A rubber track on a slope mower runs round this wheel at each end of its ground contact. The tread's radius is 78 mm. The track's guide horns are 14 mm high and stand 41.5 mm apart at their roots, 48 mm at their tips. The wheel turns on a fixed axle, in two sealed 6204 bearings (20 x 47 x 14 mm) with a 14 mm spacer between them, centred on the tread. A yoke's arms straddle the hub, 54 mm apart. Above it a beam's underside lies 32 mm from the axis, with a slot 48 mm wide for the rim. Machine weight and track pull together load the wheel with up to 2.8 kN at about 90 rpm, in mud and wet grass. We use 2,000 a year.

Two thousand wheels a year justify a pattern but no die, so the wheel is sand cast in A356 with 2° of draft and a cored hub. The tread, the faces of rim and hub, and the bearing seat are then turned.

A 40 mm tread leaves about 0.75 mm beside each guide horn, and 1 mm chamfers help the wheel find its way between them. The hub is 51 mm long, 1.5 mm clear of each yoke arm, and its 29 mm radius at the ends passes under the beam. The bearings rest against a shoulder on one side and a circlip on the other, and the seat is bored slightly tight because the outer rings turn under the load.

A 6 mm web joins hub and rim. Four openings lighten it and let mud out. The spokes between them are 14.5 mm wide at their narrowest, so one alone would carry 2.8 kN at 32 MPa.

The model, in OpenSCAD:

```openscad
// Idler.

$fn = 192;
eps = 0.01;

IDLER_R = 78;
WHEEL_W = 40;
BEARING_OD = 47;
BEARING_W = 14;
SPACER_L = 14;
STACK = BEARING_W + SPACER_L / 2;  // from a wheel's middle to the outer face of a bearing
// DIN 472 groove
HUB_W = 51;
HUB_R = 29;
HUB_LIP = 41;
CIRCLIP_D = 49.5;
CIRCLIP_SLOT = 1.85;
DRAFT = 2;

// Openings in a cast web, drafted from the parting.
module spoke_windows(r, width, span, count) {
    h = 6;
    half = width / 2;
    wide = half + h * tan(DRAFT);
    for (k = [0 : count - 1])
        rotate((k + 0.5) * 360 / count - span / 2) {
            rotate_extrude(angle = span)
                polygon([[r - wide, -h], [r + wide, -h], [r + half, 0],
                         [r + wide, h], [r - wide, h], [r - half, 0]]);
            // round ends
            for (a = [0, span])
                rotate(a) translate([r, 0, 0])
                    rotate_extrude()
                        polygon([[0, -h], [wide, -h], [half, 0], [wide, h], [0, h]]);
        }
}

// Half section of a wheel with its casting draft.
module cast_wheel_section(r, rim, web, hub_r, hub_w, edge, fillet = 3) {
    lean = tan(DRAFT);
    half = WHEEL_W / 2;
    high = hub_w / 2;
    inner = r - rim;
    web_hub = hub_r + (high - web / 2) * lean;
    web_rim = inner - (WHEEL_W - web) / 2 * lean;
    offset(r = -fillet, $fn = 64) offset(delta = fillet)
        polygon([
            [0, high], [0, -high], [hub_r, -high],
            [web_hub, -web / 2], [web_rim, -web / 2],
            [inner, -half], [r - edge, -half], [r, -half + edge],
            [r, half - edge], [r - edge, half], [inner, half],
            [web_rim, web / 2], [web_hub, web / 2],
            [hub_r, high]
        ]);
}

WHEEL_RIM = 5;
WHEEL_WEB = 6;
WHEEL_CHAMFER = 1;
WHEEL_WINDOWS = [51, 30, 38, 4];  // middle radius, width, span, count
WHEEL_SEAT = BEARING_OD - 0.015;  // M7
WHEEL_BORE = [
    [HUB_LIP / 2, -HUB_W / 2 - eps],
    [HUB_LIP / 2, -STACK],
    [WHEEL_SEAT / 2, -STACK],
    [WHEEL_SEAT / 2, HUB_W / 2 - 0.5],
    [WHEEL_SEAT / 2 + 0.5 + eps, HUB_W / 2 + eps]
];

difference() {
    rotate_extrude()
        difference() {
            cast_wheel_section(IDLER_R, WHEEL_RIM, WHEEL_WEB, HUB_R, HUB_W, WHEEL_CHAMFER);
            // seat of two 6204 bearings
            polygon(concat([[-1, -HUB_W / 2 - eps]], WHEEL_BORE, [[-1, HUB_W / 2 + eps]]));
            translate([0, STACK]) square([CIRCLIP_D / 2, CIRCLIP_SLOT]);
        }
    spoke_windows(WHEEL_WINDOWS[0], WHEEL_WINDOWS[1], WHEEL_WINDOWS[2], WHEEL_WINDOWS[3]);
}
```
